- Job: tie the two long sides of a bench test rig's frame together and, at two of its three stations, carry a plate with a linear guide.
- Datum: the member's middle, on the rig's centre line.
- Side members, 20 mm square, butt against its front face, its rear face or both, with their centre lines at ±55 mm. They are held by corner brackets with M5 screws. Outer faces should end flush.
- At two stations a centre member of the same section butts on at 0.
- The guide's plate lies on top and takes M4 screws at ±14 mm. Stations may be moved later, so fixings should be able to shift.
- Load: 100 N along the rig, and 33 N up or down from the plate.
- Wet bench, splashes up to 90 °C. Three needed this year; the workshop does not weld.

The fixings must shift and nothing may be welded, so I use slotted 20 x 20 profile in aluminium 6063-T6, sawn to length. It matches the side members' height, and its slots, 6.2 mm wide between the lips, take T-nuts for both the M5 corner screws and the M4 plate screws at any place along the member.

The length is 130 mm: the side members' outer faces lie at 55 + 10 = 65 mm from the middle, so the ends finish flush. The side members butt against the slotted faces, which leaves only two square saw cuts and no drilling.

With support at ±55 mm, 100 N along the rig in the middle gives a bending moment of 100 × 110 / 4 = 2.75 N·m, and 33 N up or down gives 33 × 110 / 4 = 0.9 N·m about the other axis. The section modulus is about 725 mm³ both ways, so the stresses are 3.8 and 1.3 MPa, together 5 MPa at most, little for an alloy that yields at about 170 MPa. The aluminium stands splashes without paint. The 4.2 mm core hole comes with the stock and stays unused.

The model, in FreeCAD:

```python
"""Cross member, modelled on end: its length runs along Z, with the origin at its middle. All four long faces are alike, so any may lie on top."""

import FreeCAD as App
import Part
from FreeCAD import Vector

PROFILE, PROFILE_R, CORE_D = 20, 1.5, 4.2
SLOT = [(3.6, 10), (3.1, 9.5), (3.1, 8.2), (5.5, 8.2), (5.5, 6.6), (2.8, 3.9)]
FRAME_W = 130


def both_sides(half):
    return [*half, *((-u, v) for u, v in reversed(half))]


length = FRAME_W

bar = Part.makeBox(PROFILE, PROFILE, length, Vector(-PROFILE / 2, -PROFILE / 2, -length / 2))
bar = bar.makeFillet(PROFILE_R, [e for e in bar.Edges if e.BoundBox.ZLength > length / 2])

points = [Vector(u, v, -length / 2) for u, v in both_sides(SLOT)]
slot = Part.Face(Part.makePolygon(points + points[:1])).extrude(Vector(0, 0, length))
slots = [slot.rotated(Vector(0, 0, 0), Vector(0, 0, 1), 90 * i) for i in range(4)]
core = Part.makeCylinder(CORE_D / 2, length, Vector(0, 0, -length / 2))

result = bar.cut(slots + [core]).removeSplitter()
Part.show(result)
```
